A cable's strength rod, up to 2.5 mm thick and sometimes metal, ends at this part, which passes its 100 N pull into a drawer's floor and bonds it to earth. The floor's upper face is the datum. It is 1 mm steel with a 4.5 hole, bare round it; an M4 screw comes up through the hole and ends 6.2 above the floor. Another M4 screw, 16 long under its head, comes down from above and must pinch the rod. The part has to be turned toward the cable before it is fixed. A cover lies 35.8 above the floor. Two go into each panel, which makes 6,000 a year.

The part must conduct, take threads and be turned with a spanner, so it is free-cutting steel hexagon bar, 7 across flats, zinc-plated. It is sawn, cross-drilled in a jig, then faced, drilled and tapped on a lathe.

An M4 thread runs right through its 19 mm height. A 3 mm cross hole takes the rod, centred 7.5 up. Its lower edge is then 6.0 up, so the tip of the lower screw stands 0.2 proud and serves as an anvil: the rod is pinched between two steel tips. With a 2.5 rod, the upper screw's head stays below the cover.

The pull acts 7.5 above the floor and tips the post over a flat 3.5 from its axis, which loads the lower screw with 100 x 7.5 / 3.5 = 214 N, little for an M4. Both ends are countersunk to 5.6 to start the screws.

The model, in FreeCAD:

```python
"""Post. Hexagon, tapped M4 right through. It is aimed, then held by a screw from below, whose tip is the anvil in the cross hole."""

import math
import FreeCAD as App
import Part
from FreeCAD import Vector

POST_AF = 7
POST_H = 19
POST_HOLE_D = 3
POST_HOLE_Z = 7.5
POST_SINK = 5.6

corner_r = POST_AF / math.cos(math.radians(30)) / 2
corners = [
    Vector(corner_r * math.cos(math.radians(60 * i)), corner_r * math.sin(math.radians(60 * i)), 0)
    for i in range(6)
]
hexagon = Part.Face(Part.makePolygon(corners + [corners[0]]))
post = hexagon.extrude(Vector(0, 0, POST_H))

post = post.cut(Part.makeCylinder(4 / 2, POST_H + 2, Vector(0, 0, -1)))

# 90 degree countersinks, as deep as their radius
sink_r = POST_SINK / 2
post = post.cut(Part.makeCone(sink_r, 0, sink_r, Vector(0, 0, POST_H), Vector(0, 0, -1)))
post = post.cut(Part.makeCone(sink_r, 0, sink_r))

cross_hole = Part.makeCylinder(
    POST_HOLE_D / 2, 2 * POST_AF, Vector(0, -POST_AF, POST_HOLE_Z), Vector(0, 1, 0)
)
post = post.cut(cross_hole)

result = post
Part.show(result)
```
